- Holds and aims a fibre-optic head at one tip of a wafer-handling fork. The head's beam crosses 139 mm to its twin on the other tip.
- Datum: the fork's upper face; the head's axis runs parallel to the fork's side.
- Fibre head: 1.5 mm square, 19 mm long, axis 1.55 mm below the datum. A 3 mm wide prism follows at its front end and a 1.8 mm boot at its rear; both ends must stay open.
- Fork: 2.5 mm thick. The insert enters from below against a flat floor 0.4 mm under the datum, and may not stand out underneath. Its seat follows the insert's outline with a gap of 0.1 mm a side for the bond, and is open to the front.
- Room: 4 mm each side of the axis, 23 mm along it.
- The fibre may be tugged backwards or forwards in handling.
- Clean room, dry, up to 70 °C.
- 400 a year.

The beam is aimed by faces, so the insert is a small channel with two flat floors. Its back lies on the fork's floor and the square head lies on the groove's floor, with 0.4 mm of metal between them. That puts the head's axis at 0.4 + 0.4 + 0.75 = 1.55 mm.

The groove is 1.6 mm wide, 0.05 mm of play a side. Over 19 mm this lets the head swing by 0.1/19, or 0.7 mm at the far tip, in the level plane only. The insert can swing in its seat too, by 0.2/18 between ears and front end, or 1.5 mm more. So insert and head are each held flat against a side wall while their bond sets, which takes out both swings; the small shift sideways lies along the beam. The groove runs out at both ends for prism and boot.

The bar is 3.1 mm wide, which leaves 0.75 mm walls. Two round ears widen the rear end to 5.4 mm and key it in its seat, so a tug doesn't rest on the bond alone.

The seat is 2.1 mm deep, and an insert of the same height would have no margin against standing out underneath. So the insert is 2.0 mm high, which leaves 0.1 mm; the head reaches 1.9 mm from the insert's back and stays inside.

It is milled from 6061 on a carrier, which the second set-up faces away, because a piece 2.0 mm high gives a vice little to hold. It is then anodised black.

The part in CadQuery (millimetres):

```python
"""Tip insert."""

import math
import cadquery as cq

FIT = 0.05
BLADE_T = 2.5
INSERT_L = 19
INSERT_W = 3.1
INSERT_H = 2  # 0.1 less than its seat's depth, so that it doesn't stand out underneath
EAR_W, EAR_L, EAR_BLEND = 5.4, 2.2, 0.8
HEAD_W = 1.5
GROOVE_W = HEAD_W + 2 * FIT
INSERT_Z, GROOVE_Z = -0.4, -0.8  # a square head on the groove's floor, and the insert on its seat's, aim the beam


def insert_outline(play=0, length=INSERT_L):
    """A bar with two round ears, which key it against a pull."""
    ear_x, ear_y = (EAR_W - EAR_L) / 2, EAR_L / 2
    r, half = EAR_L / 2 + play, INSERT_W / 2 + play
    blend_r = EAR_BLEND - play
    turn = math.acos((INSERT_W / 2 + EAR_BLEND - ear_x) / (EAR_L / 2 + EAR_BLEND))
    blend_x = INSERT_W / 2 + EAR_BLEND
    blend_y = ear_y + (r + blend_r) * math.sin(turn)
    mid = (turn - math.pi / 2) / 2
    return (
        cq.Workplane("XY")
        .moveTo(0, -play)
        .lineTo(ear_x, -play)
        .threePointArc(
            (ear_x + r * math.cos(mid), ear_y + r * math.sin(mid)),
            (ear_x + r * math.cos(turn), ear_y + r * math.sin(turn)),
        )
        .threePointArc(
            (blend_x - blend_r * math.cos(turn / 2), blend_y - blend_r * math.sin(turn / 2)),
            (half, blend_y),
        )
        .lineTo(half, length)
        .lineTo(0, length)
        .mirrorY()
    )


groove = (
    cq.Workplane("XY")
    .box(GROOVE_W, 2 * INSERT_L, BLADE_T, centered=(True, True, False))
    .translate((0, INSERT_L / 2, GROOVE_Z - BLADE_T))
)

tip_insert = (
    insert_outline()
    .extrude(INSERT_H)
    .translate((0, 0, INSERT_Z - INSERT_H))
    .cut(groove)
)

result = tip_insert
```
